This body carries a desktop arm along a belt-driven rail: 27 N, up to 111 mm off centre. 300 a year, indoors. Datum: centre of its top face; x along the rail, y rearward, z up.

- Rail: 42 wide, top at z −13.
- Rollers: 17 diameter, 8 wide, at (±28, ±27.9, −18), on M5 bolts with 2 mm spacers above. The rear two hang from eccentric bushes (13.95 diameter, 8 high, 0.75 throw), set from above.
- Belt clamps: 21 long, at x −34.5 and 16.5 (±4.5), slid in from the ends. Stem 24 wide; head 30.9 wide, z −10 to −3. M4 screws at z −8.5 hold 100 N; the second clamp is locked from the rear.
- Arm plate: M4 at x ±11, ±43, y ±37; 3 mm dowels at (0, −34), (0, 28).
- End wipers: M3 at y ±20, z −6.
- Home switch: the rear wall's underside, at z −26, presses its roller at y 39.3.

Everything hangs from one deck, so I mill the body from a block of 6061-T6, 96 × 82 × 26 mm. It is light to move and needs no tooling.

The roller's half width and its spacer put the deck's underside at z −12, 1 mm above the rail. Below it a 43 mm tunnel clears the rail. The roller pockets are 20 mm wide, so a roller keeps 0.75 mm to the wall even at full throw.

The front rollers screw into the deck. The bushes sit in 14 mm counterbores, 8.5 deep, over 7 mm holes that let the bolts shift.

Each clamp slides in a 26 mm slot with 31 mm grooves. The belt pulls below the screw, and the grooves take that moment. A 25.5 mm bridge between the slots holds both M4 screws. A cross hole from the rear, with 12 mm of thread, takes the lock screw.

The plate's threads stand in solid metal beside the pockets.

The part in build123d (millimetres):

```python
"""Carriage."""

import math
from build123d import *

CLEAR = {2: 2.4, 3: 3.4, 4: 4.5, 5: 5.5, 6: 6.6}  # clearance holes, by thread
CORE = {2: 1.6, 3: 2.5, 4: 3.3, 5: 4.2}  # tap drills
PITCH = {2: 0.4, 2.5: 0.45, 3: 0.5, 4: 0.7, 5: 0.8, 16: 1}
EDGE = 0.4  # broken edges and lead-ins
DOWEL_PRESS = 0.02  # a pressed dowel's hole is reamed so much under
RAIL_W = 42
ROD_D = 6
ROD_Y = 17.5
BELT_PITCH = 3
CARRIAGE_L = 96
CARRIAGE_W = 82
CARRIAGE_H = 26
CARRIAGE_TOP = 56
TUNNEL_W, DECK = RAIL_W + 1, 12
ROLLER_ROOT_R = 7.4
ROLLER_X = 28
ROLLER_Y, ROLLER_POCKET = ROD_Y + ROD_D / 2 + ROLLER_ROOT_R, 20
BUSH_D = 14
BUSH_H = 8
THROW = 0.75
BUSH_DEPTH = BUSH_H + 0.5
BUSH_BOLT_HOLE = 7
BUSHES = [(-ROLLER_X, ROLLER_Y), (ROLLER_X, ROLLER_Y)]  # in the middle of the rear pockets, so the rollers clear them at any setting
ROLLERS = [(-ROLLER_X, -ROLLER_Y), (ROLLER_X, -ROLLER_Y)] + [(x + THROW, y) for x, y in BUSHES]
NOTCH_W, NOTCH_R, TENSION_Z = 26, 3.5, 47.5
GUIDE_W, GUIDE_Z, GUIDE_R, GUIDE_PLAY = 31, (46, 53), 7, 0.1  # grooves in the notches' walls, in which the clamp blocks slide
LOCK_X, LOCK_Z, LOCK_THREAD = 17, sum(GUIDE_Z) / 2, 12  # from the rear face
WIPER_SCREWS, WIPER_THREAD = [(-20, -6), (20, -6)], 8
JAW_TEETH = 7
TAKE_UP = 4.5
CLAMP_L = JAW_TEETH * BELT_PITCH
CLAMP_X = (-34.5, 16.5)  # fixed, adjustable; a whole number of teeth apart
BRIDGE = (CLAMP_X[0] + CLAMP_L / 2, CLAMP_X[1] - CLAMP_L / 2 - TAKE_UP)
PLATE_SCREWS, PLATE_THREAD = [(x, y) for y in (-37, 37) for x in (-43, -11, 11, 43)], 10
PLATE_PINS = [(0, -34), (0, 28)]
PLATE_PIN_D = 3
CARRIAGE_PIN_DEPTH = 7
X = Vector(1, 0, 0)
Y = Vector(0, 1, 0)
DOWN = (Align.CENTER, Align.CENTER, Align.MAX)


def drilled_depth(thread, depth):
    """Full-diameter depth of the tap drill under a blind thread."""
    return depth + 4 * PITCH[thread]


def tapped_hole(thread, depth):
    """A blind tapped hole from z = 0 down, with the tap drill's room and point."""
    r, core, end = thread / 2, CORE[thread] / 2, drilled_depth(thread, depth)
    with BuildPart() as hole:
        with BuildSketch(Plane.XZ):
            Polygon((0, 0), (0, -end - core * math.tan(math.radians(20))), (core, -end), (core, -depth), (r, -depth), (r, 0), align=None)
        revolve(axis=Axis.Z)
    return hole.part


def drilled_hole(d, depth, tip=118):
    """A blind hole from z = 0 down, with the drill's point."""
    with BuildPart() as hole:
        with BuildSketch(Plane.XZ):
            Polygon((0, 0), (0, -depth - d / 2 / math.tan(math.radians(tip / 2))), (d / 2, -depth), (d / 2, 0), align=None)
        revolve(axis=Axis.Z)
    return hole.part


def tunnel_plan():
    """The room under the carriage's deck, for the rail and the four rollers."""
    with BuildSketch() as plan:
        Rectangle(CARRIAGE_L + 20, TUNNEL_W)
        with Locations((-ROLLER_X, 0), (ROLLER_X, 0)):
            SlotCenterToCenter(2 * ROLLER_Y, ROLLER_POCKET, rotation=90)
    return plan.sketch


with BuildPart() as carriage:
    Box(CARRIAGE_L, CARRIAGE_W, CARRIAGE_H, align=DOWN)
    chamfer(carriage.edges().filter_by(Axis.X), EDGE)
    with BuildSketch(Plane.XY.offset(-DECK)):
        add(tunnel_plan())
    extrude(amount=DECK - CARRIAGE_H, mode=Mode.SUBTRACT)
    # T-slots for the belt clamps, with a bridge between them for their screws
    slots = [(x + s * CARRIAGE_L / 2, 0) for x, s in zip(BRIDGE, (-1, 1))]
    with BuildSketch():
        with Locations(*slots):
            RectangleRounded(CARRIAGE_L, NOTCH_W, NOTCH_R)
    extrude(amount=-DECK, mode=Mode.SUBTRACT)
    with BuildSketch(Plane.XY.offset(LOCK_Z - CARRIAGE_TOP)):
        with Locations(*slots):
            RectangleRounded(CARRIAGE_L, GUIDE_W, GUIDE_R)
    extrude(amount=(GUIDE_Z[1] - GUIDE_Z[0] + GUIDE_PLAY) / 2, both=True, mode=Mode.SUBTRACT)
    with Locations(Plane((BRIDGE[1], 0, TENSION_Z - CARRIAGE_TOP), z_dir=X)):
        Hole(4 / 2, BRIDGE[1] - BRIDGE[0])
    with Locations(Plane((LOCK_X, CARRIAGE_W / 2, LOCK_Z - CARRIAGE_TOP), z_dir=Y)):
        CounterBoreHole(4 / 2, CLEAR[4] / 2, (CARRIAGE_W - GUIDE_W) / 2 - LOCK_THREAD, CARRIAGE_W / 2)
    with Locations(*PLATE_PINS):
        add(drilled_hole(PLATE_PIN_D - DOWEL_PRESS, CARRIAGE_PIN_DEPTH), mode=Mode.SUBTRACT)
    with Locations(*ROLLERS[:2]):
        Hole(5 / 2)
    with Locations(*BUSHES):
        CounterBoreHole(BUSH_BOLT_HOLE / 2, BUSH_D / 2, BUSH_DEPTH)
        Cone(BUSH_D / 2 - EDGE, BUSH_D / 2 + EDGE, 2 * EDGE, align=DOWN, mode=Mode.SUBTRACT)
    with Locations(*PLATE_SCREWS):
        add(tapped_hole(4, PLATE_THREAD), mode=Mode.SUBTRACT)
    for s in (-1, 1):
        with Locations(*[Plane((s * CARRIAGE_L / 2, y, z), z_dir=s * X) for y, z in WIPER_SCREWS]):
            add(tapped_hole(3, WIPER_THREAD), mode=Mode.SUBTRACT)

result = carriage.part
```
